At the front of each rubber track, two equal wheels turn side by side on a fixed axle and guide the track round. Design that wheel.

- Track: runs round a 180 mm diameter. Its guide lugs reach 29 mm either side of the track's centre line and pass between the two wheels; the belt ends at 75 mm.
- Axle: 25 mm seat for two sealed 6005 bearings (25 × 47 × 12 mm) in each wheel. A 31 mm spacer, 6 mm long, sits between their inner rings and must be held central while the wheel is pushed on.
- Load: 1.3 kN radial per wheel, when reversing at peak pull.
- Speed: about 170 rpm.
- Mud, water and grit; no lubrication at the rim.
- The wheel must stay on its bearings even if their fit loosens.
- 160 a year.

Rubber, grit and water call for a rim that neither rusts nor needs a tyre. Cast PA6 rod, turned and then milled, gives that without a mould at 160 a year.

The rim is 180 mm across and 42 mm wide. With its inner face 31 mm from the track's centre it clears the lugs by 2 mm and still lies within the belt. The hub is 30 mm long, just two bearings and the spacer. The rim's mid-plane falls between the two bearings' centres, so the load doesn't tip the wheel.

Bearing seats are 46.9 mm, a 0.1 mm press. Wet nylon can lose that grip, so a shoulder between the seats keeps the wheel in place. The shoulder's 4 mm web has a 32 mm hole, which holds the spacer near centre for the axle.

Pockets from both sides leave a 10 mm web, five 6 mm ribs and a 26 mm thick rim. Corners of 3.5 mm radius suit the milling cutter.

The part in CadQuery (millimetres):

```python
"""Idler. z = 0 is the face that goes onto the axle first: 31 from the track's centre on the outer wheel, 73 on the inner one."""

import cadquery as cq

BEARINGS = {"6002": (15, 32, 9), "6005": (25, 47, 12), "6205": (25, 52, 15)}  # bore, outside, width
PRESS_NYLON = 0.1
IDLER_R, IDLER_W, IDLER_HUB_L, IDLER_HUB_R, IDLER_RIM_R, IDLER_RIBS, IDLER_RIB, IDLER_WEB = 90, 42, 30, 36, 64, 5, 6, (16, 26)
WHEEL_EDGE = 3
POCKET_R = 3.5
IDLER_SPACER_D = 31


def turned(profile):
    """A body of revolution about z from (diameter, z) corners."""
    points = [(d / 2, z) for d, z in profile]
    return cq.Workplane("XZ").polyline(points).close().revolve(360, (0, 0, 0), (0, 1, 0))


def wheel_bore(bearing, hub_length, spacer):
    """Two bearing seats, from the outer face in. The shoulder between them keeps the wheel on, should wet or warm nylon lose its grip;
    its web stands clear of the inner rings, and centres the spacer for the axle."""
    _, outside, width = BEARINGS[bearing]
    fit, land = outside - PRESS_NYLON, outside - 4
    half = [(fit + 1, 0), (fit, 0.5), (fit, width), (land, width), (land, width + 1), (spacer + 1, width + 1)]
    return [(d, hub_length - z) for d, z in half] + half[::-1]


def wheel_pockets(hub_r, rim_r, ribs, rib, depth):
    spokes = (
        cq.Workplane("XY")
        .polarArray((hub_r + rim_r) / 2, 0, 360, ribs)
        .rect(rim_r - hub_r + 2, rib)
        .extrude(depth)
    )
    return (
        cq.Workplane("XY")
        .circle(rim_r)
        .circle(hub_r)
        .extrude(depth)
        .cut(spokes)
        .edges("|Z")
        .fillet(POCKET_R)
    )


IDLER_WHEEL = [(2 * IDLER_R, 0), (2 * IDLER_R, IDLER_W), (2 * IDLER_RIM_R + 4, IDLER_W), (2 * IDLER_RIM_R, IDLER_HUB_L), *wheel_bore("6005", IDLER_HUB_L, IDLER_SPACER_D)]
IDLER_POCKETS = (IDLER_HUB_R, IDLER_RIM_R, IDLER_RIBS, IDLER_RIB)


def make_idler():
    return (
        turned(IDLER_WHEEL)
        .edges(cq.selectors.RadiusNthSelector(-1))
        .fillet(WHEEL_EDGE)
        .cut(wheel_pockets(*IDLER_POCKETS, IDLER_WEB[0]))
        .cut(wheel_pockets(*IDLER_POCKETS, IDLER_W).translate((0, 0, IDLER_WEB[1])))
    )


result = make_idler()
```
